- Closes the top of a lamp burner's cup, above the wick raiser, and keeps the raiser's shaft from lifting out.
- Datum: the underside of the cup's shoulder, on the lamp's axis; x along the wick's width, y to the back, z up.
- Cup: inside at least 32 mm across. Its shoulder is flat at z 0.4, between 28 and 31.6 mm across.
- Shaft: 2.5 mm, along x at y -4.3, z 2.6, lying in notches that are open upward. It must turn freely.
- Two wheels on the shaft, at x ±5, reach up to z 7.15.
- Wick tube: 21.7 x 3.1 mm outside, on the axis, already in place and rising well above the cup.
- The air basket's floor comes down at z 8 and holds this part in. The floor has a 26 mm bore, which must be closed here.
- Air must still reach the vent in the cup's floor, at x 0, y 7.
- Placed by hand; 100,000 a year.

Since the basket's floor will press from above, this part needs no fastening of its own. It is an inverted cup that stands on the shoulder and ends level with the floor at z 8.

It is drawn from 0.35 mm DC01 steel, trimmed, pierced, tumbled and brass-plated. The outside is 31.6 mm, 0.2 mm clear of the cup all round. The top's underside, at z 7.65, clears the wheels by 0.5 mm.

Two notches in the skirt, open downward and 2.9 mm wide, drop over the shaft. They end 0.2 mm above it, so it cannot climb out but is not pinched.

The 21.9 x 3.3 mm hole leaves 0.1 mm round the wick tube. That keys the cover against turning and steadies the tube, at the price of some care when it is put on. A 1.5 mm hole above the floor's vent lets the fount breathe.

CAD program (FreeCAD, mm):

```python
"""Base cover."""

import FreeCAD as App
import Part
from FreeCAD import Vector

HEAVY = 0.4
LIGHT = 0.35
CORNER = 1.2
GROOVE_R = 16.4
RIM = 8
COVER_R = GROOVE_R - HEAVY - 0.2
VENT_D, VENT_AT = 1.5, (0, 7)  # lets air into the fount
WICK_W = 20
WICK_T = 2
BORE_W, BORE_T = WICK_W + 1, WICK_T + 0.4
WICK_Y = (BORE_T - WICK_T) / 2  # the wheels press the wick against the tube's back wall
TUBE_W = BORE_W + 2 * LIGHT
TUBE_T = BORE_T + 2 * LIGHT
TUBE_BEND = 0.4
COVER_HOLE = (TUBE_W + 0.2, TUBE_T + 0.2)
SHAFT_D = 2.5
SHAFT_Z = 2.6
CLEAR_NOTCH_W = SHAFT_D + 0.4
WHEEL_R = 4.5
BITE = 1
SHAFT_Y = WICK_Y - (WICK_T / 2 + WHEEL_R - BITE)
GALLERY_R = 26


def notches(width, way):
    """Cutter for two round-ended notches that take the shaft, open upward (1) or downward (-1)."""
    r = width / 2
    x = -GALLERY_R
    left = Vector(x, SHAFT_Y - r, SHAFT_Z)
    right = Vector(x, SHAFT_Y + r, SHAFT_Z)
    end = Part.Arc(left, Vector(x, SHAFT_Y, SHAFT_Z - way * r), right).toShape()
    depth = Vector(0, 0, 10 * way)
    sides = Part.makePolygon([right, right + depth, left + depth, left])
    profile = Part.Face(Part.Wire([end] + sides.Edges))
    return profile.extrude(Vector(2 * GALLERY_R, 0, 0))


def rounded_disc(radius, top, corner):
    """Cylinder from HEAVY up to top, with its upper edge rounded."""
    disc = Part.makeCylinder(radius, top - HEAVY, Vector(0, 0, HEAVY))
    rim = [e for e in disc.Edges if all(v.Z > top - 0.01 for v in e.Vertexes)]
    return disc.makeFillet(corner, rim)


cover = rounded_disc(COVER_R, RIM, CORNER).cut(
    rounded_disc(COVER_R - LIGHT, RIM - LIGHT, CORNER - LIGHT)
)

hole_w, hole_t = COVER_HOLE
tube_hole = Part.makeBox(hole_w, hole_t, 2, Vector(-hole_w / 2, -hole_t / 2, RIM - 1))
uprights = [
    e for e in tube_hole.Edges if abs(e.Vertexes[0].Z - e.Vertexes[1].Z) > 1
]
tube_hole = tube_hole.makeFillet(TUBE_BEND + LIGHT, uprights)

vent = Part.makeCylinder(VENT_D / 2, 2, Vector(*VENT_AT, RIM - 1))

result = cover.cut(notches(CLEAR_NOTCH_W, -1)).cut(tube_hole).cut(vent)
Part.show(result)
```
